Two of these form the upper half of a mast that tows a hose chain beside a moving gantry. Zero is the knee, where each one meets a 50 mm square tube leaning 28° from vertical, along the travel. The pair stands 220 mm apart along the travel. A plate between them, its top at 765 mm, carries an arm that reaches sideways; 880 mm out it bears 500 N of weight, and 1,032 mm out, where the tow ropes are fixed, a pull of up to 600 N along the travel, either way. A switch box bolts across each upright at 59 and 179 mm, through 15 mm sleeves. Indoors, damp; 24 a year.

The pull on the arm twists the mast as well as bending it, so I want a closed section. A 50 x 50 x 4 mm square tube of S235 also matches the leaning tube below. Each upright takes about 600 x 1,032 / 2 = 310,000 N·mm of twist, a shear of 310,000 / (2 x 46² x 4) = 18 N/mm².

The weight adds 220 N·m to each. Where the sleeve holes cut the walls, the section modulus is about 6,900 mm³, so that bending is 32 N/mm².

The foot is sawn at 14°, half the knee's angle, so both tubes show the same cut face and meet edge to edge for welding. The top is square at 770 mm. Sleeve holes are 15.25 mm, which lets the sleeves slide in before they are welded; they keep the box's bolts from crushing the tube.

CAD program (CadQuery, mm):

```python
"""Mast upright."""

import math
import cadquery as cq

MAST_TUBE = (50, 50, 4, 8)
MAST_LEAN = 28
MAST_KNEE = 946
MAST_TOP = 1716
DISCONNECT_Z, DISCONNECT_ZS = 1065, [-60, 60]
MAST_SLEEVE = (15, 3)
SLEEVE_PLAY = 0.25


def tube(low, high, size):
    wide, deep, wall, corner = size
    outer = cq.Workplane("XY", origin=(0, 0, low)).rect(wide, deep).extrude(high - low).edges("|Z").fillet(corner)
    bore = (
        cq.Workplane("XY", origin=(0, 0, low))
        .rect(wide - 2 * wall, deep - 2 * wall)
        .extrude(high - low)
        .edges("|Z")
        .fillet(corner - wall)
    )
    return outer.cut(bore)


def mitre(z, angle, side):
    """The waste above (side 1) or below (-1) a cut through z that rises toward +y."""
    rise = 60 * math.tan(math.radians(angle))
    return (
        cq.Workplane("YZ")
        .polyline([(-60, z - rise), (60, z + rise), (60, z + side * 100), (-60, z + side * 100)])
        .close()
        .extrude(60, both=True)
    )


sleeve_holes = (
    cq.Workplane("YZ")
    .pushPoints([(0, DISCONNECT_Z - MAST_KNEE + z) for z in DISCONNECT_ZS])
    .circle((MAST_SLEEVE[0] + SLEEVE_PLAY) / 2)
    .extrude(MAST_TUBE[0], both=True)
)

result = (
    tube(-30, MAST_TOP - MAST_KNEE, MAST_TUBE)
    .cut(mitre(0, -MAST_LEAN / 2, -1))
    .cut(sleeve_holes)
)
```
